A kitchen robot's camera mast slides into a fixed outer tube. A ring at the outer tube's top has to steady the mast, clamp it and keep water out.

- Datum: top end of the outer tube, which is 60 mm outside and about 52 mm inside, stainless. The ring is joined to it for good.
- The mast is stock tube, 48.3 mm nominal and up to 0.45 mm over.
- A rubber wiper, 56 mm outside and 4 mm deep, sits in the ring's top.
- The mast's foot is held 450 mm below, and its cameras hang 800 mm above. A jolt of 1 g while rolling puts about 200 N sideways on the ring.
- No rattle; the mast must come out with a hand key.
- Steam and hosing. 50 yearly.

The outer tube's raw bore is too wide and too rough to steady the mast, so the ring brings a machined one. It is 49.0 mm: the largest stock tube, 48.75 mm, still goes in.

That play would rattle. Two M6 set screws, 90° apart and 12 mm up, push the mast against the far wall and hold it in both directions. They need thread, which sets the wall: with a 62 mm outside it is 6.5 mm thick. Their holes come out below the wiper, so the screws go in with medium-strength locking compound, which keeps water out of the threads and still lets a hand key turn them.

The ring is turned from thick 304 tube, which welds to the outer tube like to like. At 62 mm it stands 1 mm proud of that tube all round, and a 1 mm chamfer below brings its edge flush with the tube. That leaves no groove: the weld is run round the open corner between the two.

It is 25 mm high, enough for the screws below and the wiper's 56 mm seat, 4 mm deep, on top. A 2 mm chamfer round the upper edge sheds water.

The model, in build123d:

```python
"""Mast collar."""

from build123d import *

LEAD_IN = 0.5
STOCK = 2
MAST_D = 48.3
COLLAR = (62, 25)
COLLAR_SCREWS = [(20, 12), (110, 12)]
MAST_WIPER = (56, 4)
TUBE_PLAY = 0.7
FRONT = Rot(0, 90, 0)


def radial(turn, z, r):
    """A place on a round piece, looking out from its axis."""
    return Rot(0, 0, turn) * Pos(r, 0, z) * FRONT


def rod(d, z0, z1, at=Location(), to=None):
    """A cylinder along the z of a place, or a cone that ends at the diameter `to`."""
    shape = Solid.make_cone(d / 2, to / 2, z1 - z0) if to else Solid.make_cylinder(d / 2, z1 - z0)
    return shape.moved(at * Pos(0, 0, z0))


def cut(*solids):
    add(list(solids), mode=Mode.SUBTRACT)


def half_section(points):
    """The face through (diameter, z) points; a third number chamfers that corner."""
    spots, out = [Vector(p[0] / 2, 0, p[1]) for p in points], []
    for k, (p, here) in enumerate(zip(points, spots)):
        out += [here + (spots[j % len(spots)] - here).normalized() * p[2] for j in (k - 1, k + 1)] if len(p) > 2 else [here]
    return Face(Wire.make_polygon(out))


def turned(*points, mode=Mode.ADD):
    revolve(half_section(points), Axis.Z, mode=mode)


def bore(at, *steps, above=2 * STOCK):
    """A stepped bore into the face at a place: (diameter, depth), and a chamfer's size for a seat with a lead-in."""
    points, top = [(0, above)], 0
    for k, (d, depth, *lead) in enumerate(steps):
        mouth = d + 2 * sum(lead)
        points += [(mouth, above)] * (k == 0) + [(mouth, -top)] * bool(k or lead) + [(d, -top - sum(lead))] * bool(lead) + [(d, -depth)]
        top = depth
    cut(Solid.revolve(half_section([*points, (0, -top)]), 360, Axis.Z).moved(at))


def drill(at, points, d, depth, above=0):
    cut(*[rod(d, -depth, above, at * Pos(*p)) for p in points])


d, high = COLLAR
with BuildPart() as collar:
    turned((MAST_D + TUBE_PLAY, 0, LEAD_IN), (d, 0, 1), (d, high, 2), (MAST_D + TUBE_PLAY, high))
    bore(Pos(0, 0, high), (*MAST_WIPER, 0.3))
    for turn, z in COLLAR_SCREWS:
        drill(radial(turn, z, d / 2), [(0, 0)], 6, 9)

result = collar.part
```
